Feet must be kept away from the wheels at the drive end of a driverless stacker. Design the guard around that end; x runs from the body's mast-side edge, heights from the floor.

- Body: flanks 790 mm apart, flat to x 485. Each has M8 threads at x 62 and 248, heights 92 and 206.
- Scanners outside each flank look along it from 410 mm off the middle, so the guard stays inside that.
- Another scanner's eye is at x 816, height 197. Its plane dips 1.5° forward and must pass over the front.
- A rider's platform, 440 mm wide, folds down to x 990.
- Two castors with 150 mm wheels swivel about x 395, 275 mm off the middle. Their treads swing 105 mm out from there, to 380 mm off the middle.
- The drive tyre at x 435 wears by up to 9.5 mm in radius; the truck then tips about rollers at x -925. The guard must never touch the floor.
- Expect kicks and knocks. 150 a year.

I make it one closed band of 4.76 mm S355, laser-cut flat and rolled at two corners. It lies on the flanks, 800 mm wide overall, so the side scanners look past it with 10 mm to spare. The nose stands at x 1,120, 125 mm beyond the platform. The 285 mm corner radius keeps at least 90 mm from the platform's corners.

The upper edge drops from 227 to 180 mm toward the nose. The scan plane is 189 mm high there, 9 mm above it. The lower edge drops from 55 to 20 mm between x 170 and 270, to keep toes out. The castors swing between x 290 and 500, so the edge is 20 mm high all along them. A drop 320 mm further forward, where the body curves away, would come too late: the edge would still be over 50 mm high beside the castors, and a toe 50 mm high that slips under it could meet a tread only 24 mm inside the band's outer face.

Wear lowers the nose by 9.5 x 2,045 / 1,360 = 14.3 mm, which leaves under 6 mm. The eight screw holes are therefore upright slots that let the band be raised by 6 mm. Even then it stays under the scan plane, but by less than 3 mm.

CAD program (build123d, mm):

```python
"""Guard."""

from build123d import *

Z = Vector(0, 0, 1)
CUT = Mode.SUBTRACT


def grid(us, vs):
    return [(u, v) for u in us for v in vs]


def shifted(spots, centre):
    return [(u + centre[0], v + centre[1]) for u, v in spots]


T5 = 4.76
CLEAR = {3: 3.4, 4: 4.5, 5: 5.5, 6: 6.6, 8: 9, 10: 11, 12: 13.5, 16: 17.5}
HALF = 395
WALL_EDGE = [(470, 238), (449, 580), (390, 826)]
SKIRT_X, SKIRT_TOP = WALL_EDGE[0]
GUARD_BOLTS, GUARD_LIFT = grid((62, 248), (92, 206)), 6  # slots let the guard be raised as the drive tyre wears
GUARD_NOSE, GUARD_R, GUARD_X, GUARD_LOW, GUARD_BROW = 1120, 285, 4, 20, 180  # a worn drive tyre lowers the nose by 14.3; the nose scanner looks over the brow
GUARD_EDGE = [(GUARD_X, 55, 8), (170, 55, 60), (270, GUARD_LOW, 60), (GUARD_NOSE + 5, GUARD_LOW), (GUARD_NOSE + 5, GUARD_BROW), (830, GUARD_BROW, 40), (750, 227, 40), (GUARD_X, 227, 8)]  # low all along the castors, which swing from x 290 to 500
GUARD_PATH = [(GUARD_X, -HALF - T5), (GUARD_NOSE, -HALF - T5), (GUARD_NOSE, HALF + T5), (GUARD_X, HALF + T5)]


def at_y(y):
    """Sketch plane across y, with coordinates (x, z)."""
    return Plane.XZ.offset(-y)


def outline(*corners, mode=Mode.ADD):
    """Adds a closed outline to the open sketch. A corner is (u, v) or (u, v, radius)."""
    area = sum(a[0] * b[1] - b[0] * a[1] for a, b in zip(corners, corners[1:] + corners[:1]))
    with BuildSketch() as figure:
        Polygon(*[c[:2] for c in corners[::1 if area > 0 else -1]], align=None)
        for u, v, *radius in corners:
            if radius and radius[0]:
                fillet(figure.vertices().sort_by_distance((u, v, 0))[0], radius[0])
    add(figure.sketch, mode=mode)


def strip(path, t, r):
    """Adds the section of a bent strip to the open sketch: t thick, left of the path, with inner radius r."""
    points = [Vector(*p) for p in path]
    ways = [(b - a).normalized() for a, b in zip(points, points[1:])]
    right, left = [], []
    for p, a, b in zip(points, [ways[0], *ways], [*ways, ways[-1]]):
        turn = a.cross(b).Z
        q = p + Z.cross(a + b) * (t / (1 + a.dot(b)))
        right.append((p.X, p.Y, r + t if turn > 1e-6 else r if turn < -1e-6 else 0))
        left.append((q.X, q.Y, r if turn > 1e-6 else r + t if turn < -1e-6 else 0))
    outline(*right, *reversed(left))


with BuildPart() as band:
    with BuildSketch():
        strip(GUARD_PATH, T5, GUARD_R)
    extrude(amount=SKIRT_TOP)
    with BuildSketch(at_y(0)):
        outline(*GUARD_EDGE)
        with Locations(*shifted(GUARD_BOLTS, (0, -GUARD_LIFT / 2))):
            SlotCenterToCenter(GUARD_LIFT, CLEAR[8], rotation=90, mode=CUT)
    extrude(amount=2 * HALF, both=True, mode=Mode.INTERSECT)

result = band.part
```
